The sheet-metal head of a robot, with a floor only 1.2 thick, is screwed onto a crossbar 25 deep, and this part gives those screws their hold. Taken from the middle of the crossbar, two M5 × 8 screws come up from below at 70 to each side, through 1.5 of tube wall and the head's floor, and a rubber cable sleeve 18 across rises in the middle; the head's side cheeks stand 197.6 apart. Somebody pulling at the head's top, 110 above the crossbar, applies up to 200 N fore and aft; 600 are made a year.

Pulling the head tilts it over the crossbar's edge: 200 × 110 / 12.5 / 2 = 880 N on each screw. In the 1.2 mm floor an M5 thread would have one and a half turns, so the load needs thicker metal above it.

The bar is 5 mm S235, laser-cut, then drilled and tapped M5. That is one thread diameter, and the 8 mm screws still reach right through it after 2.7 of tube and floor.

It is welded to the head's floor and runs the full 197.6 from cheek to cheek, so it passes the pull out to the head's sides. At 30 wide it covers the crossbar's 25. An 18 mm hole in the middle holds the cable sleeve. It is coated with the head after welding.

The model, in build123d:

```python
"""Head bar. It runs from cheek to cheek over the crossbar, and takes the head's screws."""

from build123d import *

SIDES = (1, -1)
THIN = 1.2


def pair(x, y):
    return [(i * x, y) for i in SIDES]


DUCT_PORT_D = 18
HEAD_SCREW_X = 70
HEAD_BAR_W = 30
HEAD_BAR_T = 5
HEAD_W = 200


def circles(d, *points):
    with BuildSketch() as s:
        with Locations(*(points or [(0, 0)])):
            Circle(d / 2)
    return s.sketch


def rects(w, h, r=0, *points):
    with BuildSketch() as s:
        with Locations(*(points or [(0, 0)])):
            if 2 * r >= min(w, h):
                SlotOverall(max(w, h), min(w, h), rotation=90 * (h > w))
            elif r:
                RectangleRounded(w, h, r)
            else:
                Rectangle(w, h)
    return s.sketch


def plate(w, l, t, r, *holes):
    """A flat piece; each entry of holes is a diameter and its places."""
    with BuildPart() as p:
        extrude(rects(w, l, r), t)
        for d, points in holes:
            extrude(circles(d, *points), t, mode=Mode.SUBTRACT)
    return p.part


result = plate(HEAD_W - 2 * THIN, HEAD_BAR_W, HEAD_BAR_T, 2, (5, pair(HEAD_SCREW_X, 0)), (DUCT_PORT_D, [(0, 0)]))
```
